Motor drives and power units of a robot are to be wired on the bench and put in through the front door as one piece, which also spreads their heat. The door's opening is 344 mm wide, from 130 to 436 mm above the ground. Behind it run two cross tubes at heights 165 and 325, with M5 threads 150 mm to each side of the middle. On the way to them the plate passes over a sill tube just inside the door, whose top is at 132 mm. The units, 2.3 kg in all, have bases (width × height, pitch of their two M4 screws) of: three drives 72 × 120, 108; contactor 56 × 80, 68; fuse block 68 × 80, 68; fuse 28 × 80, 68; regulator 60 × 76, 64; converter 90 × 86, 74; battery 60 × 86, 74. A 170 × 76 mm circuit board needs six supports, 80 mm apart in two rows 66 mm apart. Two are needed a year.

The opening sets the size. At 336 × 298 mm the plate passes the opening with 4 mm to spare on every side, and its corners are rounded by 8 mm. Its lower edge, at 134 mm, clears the sill tube by 2 mm.

The units go in three rows: drives on top, then contactor, fuse block and board, then the small power units. The tallest bases need 120 + 80 + 86 = 286 mm of the 298 mm.

Aluminium 6061 spreads the heat of the drives over the whole plate. At 5 mm it can be tapped M4, so the units are screwed from the front into the plate itself and no nuts stand out behind. That lets it lie flat on the tubes.

The outline is laser cut. Eighteen holes are tapped M4, six of 4.2 mm take pressed-in standoffs for the board, and four of 5.5 mm match the tubes.

The part in FreeCAD (millimetres):

```python
"""Heat plate."""

import FreeCAD as App
import Part
from FreeCAD import Vector

CLEAR = {3: 3.4, 4: 4.5, 5: 5.5, 6: 6.6, 8: 9, 10: 11}
STANDOFF_HOLE = 4.2


def shifted(points, x, y=0):
    return [(u + x, v + y) for u, v in points]


CROSS_SCREW_Y = 150
TIE_Z = [165, 325]
HEAT_T, HEAT_HALF, HEAT_Z = 5, 168, (134, 432)
UNIT_EAR = 12
SERVO = (96, 72, 36)
SERVO_AT = [(u, 370) for u in (-88, 0, 88)]
CONTACTOR, CONTACTOR_AT = (56, 56, 62), (-135, 262)
FUSE_BLOCK, FUSE_BLOCK_AT = (56, 68, 36), (-62, 262)
FUSE, FUSE_AT = (56, 28, 32), (-122, 178)
SHUNT, SHUNT_AT = (52, 60, 26), (-66, 178)
CONVERTER, CONVERTER_AT = (62, 90, 32), (25, 178)
RELEASE_BATTERY, RELEASE_BATTERY_AT = (62, 60, 58), (108, 178)
BOARD_AT = (72, 262)
BOARD_HOLES = [(x, y) for x in (-80, 0, 80) for y in (-33, 33)]


def ears(size, at=(0, 0), upright=False):
    """The two screw holes of a flanged unit."""
    reach = (size[0] + UNIT_EAR) / 2
    return shifted([(0, reach), (0, -reach)] if upright else [(reach, 0), (-reach, 0)], *at)


HEAT_UNITS = [*[(SERVO, at) for at in SERVO_AT], (CONTACTOR, CONTACTOR_AT), (FUSE_BLOCK, FUSE_BLOCK_AT), (FUSE, FUSE_AT), (CONVERTER, CONVERTER_AT), (SHUNT, SHUNT_AT),
              (RELEASE_BATTERY, RELEASE_BATTERY_AT)]
HEAT_UNIT_SCREWS = [p for size, at in HEAT_UNITS for p in ears(size, at, upright=True)]
HEAT_SCREWS = [(s * CROSS_SCREW_Y, z) for z in TIE_Z for s in (1, -1)]


def oblong(x0, x1, y0, y1, thickness, radius):
    """A flat plate on the XY plane, its corners rounded."""
    box = Part.makeBox(x1 - x0, y1 - y0, thickness, Vector(x0, y0, 0))
    corners = [e for e in box.Edges if abs(e.CenterOfMass.z - thickness / 2) < 1e-3]
    return box.makeFillet(radius, corners)


def holes(points, d, depth):
    """Cutters for round holes that go up from the XY plane."""
    return [Part.makeCylinder(d / 2, depth, Vector(x, y, 0)) for x, y in points]


plate = oblong(-HEAT_HALF, HEAT_HALF, *HEAT_Z, HEAT_T, 8)
plate = plate.cut(holes(HEAT_SCREWS, CLEAR[5], HEAT_T)
                  + holes(HEAT_UNIT_SCREWS, 4, HEAT_T)
                  + holes(shifted(BOARD_HOLES, *BOARD_AT), STANDOFF_HOLE, HEAT_T))

result = plate
Part.show(result)
```
